The output gear of a model servo swings on this plain bearing, which sits on a fixed plastic stand. Heights are from the gear deck, in mm.
- Stand: 7 mm seat with six crush ribs, 7.1 over the ribs, from a shoulder of 9 mm diameter at z 4.8 up to z 8.2, with a 0.3 lead-in at the top. The bearing must stay put on it without glue.
- Gear: glass-filled nylon, bored to 10 mm from z 5.0 to z 8.35, with a 0.3 lead-in at the lower end. Its inner face comes down on the bearing.
- Side load up to 85 N at stall; slow swings of up to 90° either way.
- Side play 0.05 at most when new.
- No oiling in service; -10 to 50 °C.
- 30,000 a year, fitted by hand press, preferably either way up.

Slow swings with no later oiling call for a bearing that holds its own oil, so I take sintered bronze. With 2.7 mm in contact, 85 N gives 85 / (10 x 2.7) = 3.1 MPa, which is light for it.

The gear runs on the outside. That surface is sized after sintering to 9.96 mm, for 0.04 mm of play. The 7 mm bore only has to grip. The stand's soft ribs give way there, so pressing on hardly changes the running diameter.

The ring is 3.5 mm long, from the shoulder to z 8.3. It stands 0.1 mm above the stand, so the gear comes down on bronze and not on plastic.

Both ends are alike, and it can't be fitted upside down. Each has a 0.3 mm chamfer that ends in a flat land of 0.15 mm, because a chamfer run out to the edge would need a feather-edged punch.

The model, in CadQuery:

```python
"""Lower bush. Oiled bronze ring on which the output gear turns, alike at both ends; z = 0 is its lower end, 4.8 above the gear deck"""

import cadquery as cq

BUSH_SEAT_D, BUSH_PLAY = 10, 0.04  # a sized bush in a bored seat
BUSH_BORE = 7
BUSH_D = BUSH_SEAT_D - BUSH_PLAY
BUSH_L = 3.5
BUSH_CHAMFER, BUSH_LAND = 0.3, 0.15

r = BUSH_D / 2
end = [(BUSH_BORE / 2, 0), (r - BUSH_LAND - BUSH_CHAMFER, 0), (r - BUSH_LAND, BUSH_CHAMFER), (r, BUSH_CHAMFER)]
bush = (
    cq.Workplane("XZ")
    .polyline(end + [(radius, BUSH_L - z) for radius, z in reversed(end)])
    .close()
    .revolve(360, (0, 0, 0), (0, 1, 0))
)

result = bush
```
